A paper label on the front of a distribution-board device needs a see-through lid that a fingernail can open. Distances are in millimetres from the hinge axis, with the lid shut.
- Swing: at least 90°.
- Hinge: a land 22.4 wide with a socket in each end, 1.35 wide and 1 deep. Beside each end is a slot 1.7 wide, from 1.55 above to 10.2 below the axis, its floor 1.55 behind it.
- Label recess: 3.6 to 10.2 below the axis, its floor 0.4 in front of it. The case's face is up to 1.8 in front.
- Catch: a slit 5 wide, 8.2 to 10.8 below the axis. In it a fixed edge lies 9.45 below and 4.5 to 5.5 behind the axis.
- A nail groove runs under the lid's lower edge, except for the middle 15.
- The lid must not rattle and goes on without tools or extra pieces.

The lid must be clear and also flex, so it is moulded in polycarbonate, which bends without cracking where clear acrylic would be brittle.

A pane about 1.2 mm thick lies flush with the case. Two arms, 1 mm thick, carry pips of 1.2 mm that point inward into the sockets. They engage by 0.4 mm, and the slots leave 0.6 mm for the arms to spread. The pips are bevelled on the side that enters first.

A tab, 4.4 x 1.15 mm and 5.9 mm long, passes the fixed edge with about 0.3 mm of bend. Shut, it still overlaps the edge by about 0.05 mm and so pulls the lid down. Two feet, 0.2 mm high, take that pull and leave room for the paper.

Over the nail groove the pane's edge is undercut by 0.7 mm, which gives the nail a hold.

The model, in CadQuery:

```python
"""Label flap. Clear label flap, about the middle of its hinge."""

import cadquery as cq

nose_front = 60
crown = 1.8
summit = nose_front + crown
draft = 0.5
play = 0.15
label_w = 25.8
label_top, label_bottom, label_floor = 5.8, -0.8, 60.4
hinge_y, hinge_z, knuckle_d, flap_arm_w, pane_gap = 9.4, 60, 2.8, 1, 0.4
pip_d = 1.2
pip_l = 0.5
arm_gap = 0.1
paper = 0.2
slit_w = 5
tab_w, tab_t, tab_l, tab_r, tab_lead, tab_y = 4.4, 1.15, 5.9, 0.4, 0.3, -0.15
nail_land = 15
nail_bevel = 0.7
slot_w = flap_arm_w + pip_l + 2 * arm_gap  # the arms spread in their slots as the pips go in
land_w = label_w - 2 * slot_w
arm_x = land_w / 2 + arm_gap
pane_low, pane_top, pane_under = label_bottom + play - hinge_y, label_top - pane_gap - hinge_y, label_floor + paper - hinge_z

face, r = summit - hinge_z, knuckle_d / 2
flap = (
    cq.Workplane("YZ")
    .moveTo(0, r)
    .threePointArc((pane_top, face - play), (pane_low, face))
    .lineTo(pane_low, pane_under)
    .lineTo(pane_top, -r)
    .lineTo(0, -r)
    .threePointArc((r, 0), (0, r))
    .close()
    .extrude(arm_x + flap_arm_w, both=True)
)

# between the arms only the pane stays
between = (
    cq.Workplane("YZ")
    .polyline([(pane_low, pane_under), (pane_low, -face), (face, -face), (face, face), (pane_top, face),
               (pane_top, pane_under)])
    .close()
    .extrude(arm_x, both=True)
)
flap = flap.cut(between)

# pips, bevelled on the side that goes in first
bevel = (
    cq.Workplane("XZ")
    .polyline([(0, -pip_d), (arm_x, -pip_d), (arm_x, -pip_l), (arm_x - pip_l, 0), (0, 0)])
    .close()
    .extrude(pip_d, both=True)
)
pip = cq.Workplane("YZ", origin=(arm_x - pip_l, 0, 0)).circle(pip_d / 2).extrude(pip_l).cut(bevel)
flap = flap.union(pip).union(pip.mirror("YZ"))

# over the nail groove the edge is undercut; beside the tab two feet stand on the recess's floor
undercut = (
    cq.Workplane("YZ", origin=(nail_land / 2, pane_low, pane_under))
    .polyline([(0, nail_bevel), (0, -nail_bevel), (2 * nail_bevel, -nail_bevel)])
    .close()
    .extrude((label_w - nail_land) / 2)
)
flap = flap.cut(undercut).cut(undercut.mirror("YZ"))
feet = (
    cq.Workplane("XY", origin=(0, pane_low + tab_t / 2, pane_under))
    .pushPoints([(-slit_w, 0), (slit_w, 0)])
    .rect(slit_w / 2, tab_t)
    .extrude(-paper)
)
flap = flap.union(feet)

# the tab presses on its keeper behind the hinge, and so draws the flap shut; it bends by 0.3 to open
tab_low = tab_y - hinge_y
tab = (
    cq.Workplane("XY", origin=(0, tab_low + tab_t / 2, pane_under))
    .rect(tab_w, tab_t)
    .extrude(-tab_l, taper=draft)
)
root = cq.selectors.BoxSelector(
    (-play, tab_low - play, pane_under - play), (play, tab_low + tab_t + play, pane_under + play)
)
flap = flap.union(tab).edges(root).fillet(tab_r)
flap = flap.faces("<Z").edges("<Y").chamfer(tab_lead)

result = flap
```
